Inside a small robot's head, something must tie the two head shells to the neck. Heights are from the top of the neck, on its axis; x is across and y backward.

Below is a round plastic dish with four 5 mm posts, whose flat tops are your seat at height 4 mm. The dish's rim stands round your piece up to height 9 mm; inside, it is 15.5 mm from the axis at height 5 mm and 15.7 mm at the top. Through the posts, four M2 screws on a 15 mm circle, at 45°, come down through your piece and clamp it there.

The face shell has two hollow bosses that end at y = -12.5, at x = ±9, height 22. They take 2.2 mm tapping screws with 4.2 mm heads, driven from behind before the back of the head goes on.

The back shell has two screw seats that end at y = +12.5, at x = ±5, height 15.5. M2 × 4 screws come from behind through 1.6 mm of plastic and must find their thread in your piece.

If the robot falls on its face, reckon with its weight, 18 N, at the face screws. 10,000 a year.

Both shells want a flat upright, 25 mm apart over all, and the neck wants a flat floor. That is a U, stamped from 1.5 mm 5052-H32.

The floor has four 2.2 mm holes for the neck screws, and a 5 mm hole in the middle. The uprights rise to 26.5 mm. They are 17 mm wide at the foot and widen to 27 mm above, which leaves metal round the face screws at x = ±9.

The front upright has 2.4 mm clearance holes. In line with them the rear one has 5 mm holes, so that a 4.2 mm screw head and the driver pass through.

The back shell's screws get M2 threads in the rear upright. Sheet alone gives 1.5 mm of thread, so a collar drawn inward adds 0.5 mm.

If the front upright takes the 18 N alone, its foot sees 18 × 17.3 = 310 N mm on 6.4 mm³, about 49 MPa, well below yield.

The dish sets the width of the floor and the foot. At height 7 mm the rim leaves 15.6 mm from the axis. A foot 19 mm wide would reach √(9.5² + 12.5²) = 15.7 mm, and its four corners would bite 0.1 mm into the plastic. At 17 mm they reach √(8.5² + 12.5²) = 15.1 mm, which leaves a gap of almost 0.5 mm.

CAD program (OpenSCAD, mm):

```openscad
/* Head bracket. Here y is the height above the top of the neck and z points forward, so the front upright lies at positive z. */

$fn = 96;
eps = 0.01;

SIDES = [-1, 1];
HORN_CIRCLE = 7.5;
SHEET = 1.5;
BEND_R = 1.5;
BEND = SHEET + BEND_R;
M2_TAP = 2;
M2_FREE = 2.2;
TAPPING_FREE = 2.4;
THREAD_COLLAR = 0.5;  // drawn out of the sheet where a cover's screw goes, as high as the hole's metal gives

function circle_of(radius, angles) = [for (a = angles) radius * [cos(a), sin(a)]];

// Each spot and its twin across x = 0.
function paired(spots) = [for (p = spots, side = SIDES) [side * p[0], p[1]]];

HORN_SCREWS = circle_of(HORN_CIRCLE, [45, 135, 225, 315]);

MOUNT_THICK = 4;
HEAD_UPRIGHT = 12.5;
FACE_SCREWS = paired([[9, 22]]);
NAPE_SCREWS = paired([[5, 15.5]]);

// Floor and foot are 17 wide, so that their corners clear the dish's rim
length = 17;
height = 26.5;
span = 2 * (HEAD_UPRIGHT - SHEET);  // between the insides of the cheeks
cheek = [[-8.5, 14, 2], [-13.5, 18, 2], [-13.5, height, 3], [13.5, height, 3], [13.5, 18, 2], [8.5, 14, 2]];

function unit(v) = v / norm(v);

// The arc of radius r that rounds corner p between its neighbours a and b.
function corner(a, p, b, r, steps = 24) =
    let (u = unit(a - p), v = unit(b - p),
         half = acos(u * v) / 2,
         centre = p + unit(u + v) * r / sin(half),
         from = p + u * r / tan(half) - centre,
         first = atan2(from[1], from[0]),
         turn = sign(u[1] * v[0] - u[0] * v[1]) * (180 - 2 * half))
    [for (i = [0:steps]) centre + r * [cos(first + turn * i / steps), sin(first + turn * i / steps)]];

// A polygon whose corners [x, y, r] are rounded.
module outline(points) {
    n = len(points);
    xy = [for (p = points) [p[0], p[1]]];
    polygon([for (i = [0:n - 1])
        each len(points[i]) > 2
            ? corner(xy[(i + n - 1) % n], xy[i], xy[(i + 1) % n], points[i][2])
            : [xy[i]]]);
}

// Round posts or holes of diameter d, along z from start to end.
module posts(spots, d, start, end) {
    for (p = spots)
        translate([p[0], p[1], start])
            cylinder(d = d, h = end - start);
}

// A trough with rounded bottom corners, open upward.
module trough(half_width, bottom, radius, top) {
    hull() {
        for (side = SIDES)
            translate([side * (half_width - radius), bottom + radius])
                circle(radius);
        translate([-half_width, top - 1])
            square([2 * half_width, 1]);
    }
}

// Web, bends and cheeks, seen along x.
module channel_section() {
    difference() {
        trough(span / 2 + SHEET, MOUNT_THICK, BEND, height + 1);
        trough(span / 2, MOUNT_THICK + SHEET, BEND_R, height + 2);
    }
}

module bent_sheet() {
    intersection() {
        rotate([0, -90, 0])
            linear_extrude(height = 40, center = true)
                channel_section();
        linear_extrude(height = span + 2 * SHEET + 2, center = true)
            outline(concat([[-length / 2, MOUNT_THICK - 1]], cheek, [[length / 2, MOUNT_THICK - 1]]));
    }
}

module web_holes(spots, d) {
    for (p = spots)
        translate([p[0], MOUNT_THICK - eps, p[1]])
            rotate([-90, 0, 0])
                cylinder(d = d, h = SHEET + 2 * eps);
}

difference() {
    union() {
        bent_sheet();
        posts(NAPE_SCREWS, M2_TAP + SHEET, -span / 2 - SHEET / 2, -span / 2 + THREAD_COLLAR);
    }

    // the web
    web_holes([[0, 0]], 5);
    web_holes(HORN_SCREWS, M2_FREE);

    // the cheek at positive z
    posts(FACE_SCREWS, TAPPING_FREE, span / 2 - eps, span / 2 + SHEET + eps);

    // the cheek at negative z
    posts(FACE_SCREWS, 5, -span / 2 - SHEET - eps, -span / 2 + eps);
    posts(NAPE_SCREWS, M2_TAP, -span / 2 - SHEET - eps, -span / 2 + THREAD_COLLAR + eps);
}
```
